- One arm of the fork that holds a robot's wrist, on the side of its support wheel.
- Datum: x along the forearm, z along the wrist axis, zero where they cross.
- Fork base: its seat faces forward at x −154, with M4 screws at y ±12 and ±25, z 61.
- Wheel drum: bears at z 56, with the wrist drive behind it. Six M4 screws on a 42 circle go through the drum into the drive, the first 30 degrees from x. Four more go into the drum at x −50 and −30, y ±20.
- Two lead bundles, 4.5 and 3 mm thick, arrive from the base at y 0 and go down the wrist axis. They must not show or snag.
- A cover sheet will be bonded over the outer face.
- Load: 450 N across the arm at the wrist, when the robot props itself on the wheel.
- One a year.

The prop load bends the arm in its own plane: 450 N × 154 mm = 69 N·m at the base. A plate on edge is strong that way. With 10 mm of aluminium, 66 mm high at the root, the stress is about 10 MPa. Toward the wrist it tapers to a 28 mm radius, just enough round the drive's screws.

The plate is milled from its outer face, where the leads get a channel 10 mm wide and 6 mm deep. It runs along the middle, where bending stress is lowest, and ends in an 18 mm hole on the wrist axis. It passes between two of the drive's screws, whose counterbores stay 1.5 mm clear of it.

All ten screw heads are sunk 4.5 mm, so the cover lies flat. The root end has four M4 threads, 10 mm deep at mid-thickness and on both sides of the channel.

The part in build123d (millimetres):

```python
"""Near cheek."""

import math
from types import SimpleNamespace
from build123d import *

METRIC = {
    2: (0.4, 2.4, 4.4, 3.8, 1.5),
    2.5: (0.45, 2.9, 5, 4.5, 2),
    3: (0.5, 3.4, 6.5, 5.5, 2.5),
    4: (0.7, 4.5, 8, 7, 3),
    5: (0.8, 5.5, 10, 8.5, 4),
    6: (1, 6.6, 11, 10, 5),
    8: (1.25, 9, 15, 13, 6),
}
BEARINGS = {
    "626": (6, 19, 6),
    "6004": (20, 42, 12),
    "6803": (17, 26, 5),
    "6804": (20, 32, 7),
    "6805": (25, 37, 7),
    "6816": (80, 100, 10),
    "15008": (150, 166, 8),
}
MOTOR_70 = SimpleNamespace(name="70", stator_d=69, rotor_d=41, barrel_d=80, flange_t=8, bearing="6804", shaft_bore=16, tube_d=15,
                           shield_t=7, shield_m=2.5, brake_d=54, brake_t=13, brake_m=3, brake_pcd=46, lead_r=31, lead_d=5, bush=(5.5, 4.2))
MOTOR_50 = SimpleNamespace(name="50", stator_d=50, rotor_d=30, barrel_d=59, flange_t=7, bearing="6803", shaft_bore=13, tube_d=12,
                           shield_t=5, shield_m=2, brake_d=38, brake_t=12, brake_m=2, brake_pcd=33, lead_r=22, lead_d=4, bush=(4.5, 3.4))
SWING = SimpleNamespace(name="Swing", motor=MOTOR_70, stator=31, size=32, ratio=160, d=138, length=42, pcd=125, m=6, count=12, sunk=10,
                        out_d=100, out_pcd=80, out_m=8, out_count=8, out_depth=16, hub_z=22, recess=(40, 3), wave_end=19, slip_ring=11)
ARM = SimpleNamespace(name="Arm", motor=MOTOR_70, stator=23, size=25, ratio=160, d=100, length=35, pcd=90, m=4, count=16, sunk=13,
                      out_d=75, out_pcd=50, out_m=6, out_count=12, out_depth=13, hub_z=20, recess=(25, 8.5), wave_end=16, slip_ring=0)
HAND = SimpleNamespace(name="Hand", motor=MOTOR_50, stator=23, size=17, ratio=100, d=74, length=26, pcd=66, m=3, count=8, sunk=6,
                       out_d=55, out_pcd=42, out_m=4, out_count=6, out_depth=11, hub_z=15, recess=(20, 3), wave_end=12, slip_ring=0)
OUTPUT_PROUD = 3
ENCODER_T = 7
FORK_BACK, FORK_ROOT, FORK_REBATE = -170, -152, 2
CHEEK_IN, CHEEK_T, CHEEK_ROOT_HALF, CHEEK_TIP_R = 56, 10, 33, 28
CHEEK_SCREW_Y, DRUM_SCREW_X, DRUM_SCREW_Y, CHEEK_SCREW_SUNK = (-25, -12, 12, 25), (-50, -30), 20, 4.5
FORK_HOLE_D = 18
FORK_WAY_D = 10
CHANNEL_DEPTH = 6
AHEAD = Rot(0, 90, 0)
DOWN = Rot(180, 0, 0)
HANGING = (Align.CENTER, Align.CENTER, Align.MAX)


def sin(degrees):
    return math.sin(math.radians(degrees))


def cos(degrees):
    return math.cos(math.radians(degrees))


for size in (SWING, ARM, HAND):
    size.face = size.length + OUTPUT_PROUD
    size.stator_z = -BEARINGS[size.motor.bearing][2] - 2
    size.end = size.stator_z - size.stator - 3
    size.brake_z = size.end - size.motor.shield_t
    size.encoder_z = size.brake_z - size.motor.brake_t
    size.tail = size.encoder_z - ENCODER_T
    size.tube = (size.tail - size.slip_ring, size.face - size.recess[1])
CHEEK_OUT = CHEEK_IN + CHEEK_T
CHEEK_START = FORK_ROOT - FORK_REBATE


def circle_of(pcd, count, start=0.0, centre=(0, 0)):
    return [(centre[0] + pcd / 2 * cos(start + 360 * k / count), centre[1] + pcd / 2 * sin(start + 360 * k / count)) for k in range(count)]


def above(z, points, frame=Location()):
    return [frame * Pos(x, y, z) for x, y in points]


def below(z, points, frame=Location()):
    return [frame * Pos(x, y, z) * DOWN for x, y in points]


def output_screws(size):
    return circle_of(size.out_pcd, size.out_count)


DRUM_SCREWS = [(x, side * DRUM_SCREW_Y) for x in DRUM_SCREW_X for side in (-1, 1)]
FORK_SCREWS = [(y, side * (CHEEK_IN + CHEEK_T / 2)) for side in (-1, 1) for y in CHEEK_SCREW_Y]
WRIST_OUTPUT = Rot(0, 0, 180 / HAND.out_count)  # the cable channel passes between two of its screws


def drill(places, diameter, depth):
    with Locations(*places):
        Cylinder(diameter / 2, depth, align=HANGING, mode=Mode.SUBTRACT)


def clear(places, m, depth, sunk=0.0):
    """Clearance holes, counterbored if the head is sunk."""
    drill(places, METRIC[m][1], depth)
    if sunk:
        drill(places, METRIC[m][2], sunk)


def tap(places, m, depth):
    """Blind tapped holes; the tap drill goes two pitches deeper."""
    pitch = METRIC[m][0]
    drill(places, m, depth)
    drill(places, m - pitch, depth + 2 * pitch)


def hull(*discs):
    """The outline of a taut band round discs (x, y, radius), given anticlockwise."""
    touch = []
    for (x0, y0, r0), (x1, y1, r1) in zip(discs, discs[1:] + discs[:1]):
        touch.append(math.degrees(math.atan2(y1 - y0, x1 - x0) - math.acos((r0 - r1) / math.hypot(x1 - x0, y1 - y0))))
    edges = []
    for k, (x, y, r) in enumerate(discs):
        start, sweep = touch[k - 1], (touch[k] - touch[k - 1]) % 360
        arc = [(x + r * cos(start + share * sweep), y + r * sin(start + share * sweep)) for share in (0, 0.5, 1)]
        x1, y1, r1 = discs[(k + 1) % len(discs)]
        if r:
            edges.append(Edge.make_three_point_arc(*arc))
        edges.append(Edge.make_line(arc[2], (x1 + r1 * cos(touch[k]), y1 + r1 * sin(touch[k]))))
    return Face(Wire(edges))


FORK_FACE = Pos(FORK_BACK, 0) * AHEAD * Rot(0, 0, 90)  # the fork base's back: z forward, y along the wrist axis


def cheek_outline(margin=0.0):
    return hull((CHEEK_START, -CHEEK_ROOT_HALF - margin, 0), (0, 0, CHEEK_TIP_R + margin), (CHEEK_START, CHEEK_ROOT_HALF + margin, 0))


def cheek(side):
    """A fork arm, on the wheel's side (1) or the other (-1)."""
    extrude(Pos(0, 0, side * CHEEK_IN) * cheek_outline(), side * CHEEK_T)
    tap(below(CHEEK_START - FORK_BACK, [point for point in FORK_SCREWS if point[1] * side > 0], FORK_FACE), 4, 10)


with BuildPart() as arm:
    cheek(1)
    with Locations((0, 0, CHEEK_OUT)):
        Box(-CHEEK_START, FORK_WAY_D, CHANNEL_DEPTH, align=(Align.MAX, Align.CENTER, Align.MAX), mode=Mode.SUBTRACT)
    drill(above(CHEEK_OUT, [(0, 0)]), FORK_HOLE_D, CHEEK_T)
    clear(above(CHEEK_OUT, output_screws(HAND), WRIST_OUTPUT) + above(CHEEK_OUT, DRUM_SCREWS), 4, CHEEK_T, CHEEK_SCREW_SUNK)

result = arm.part
```
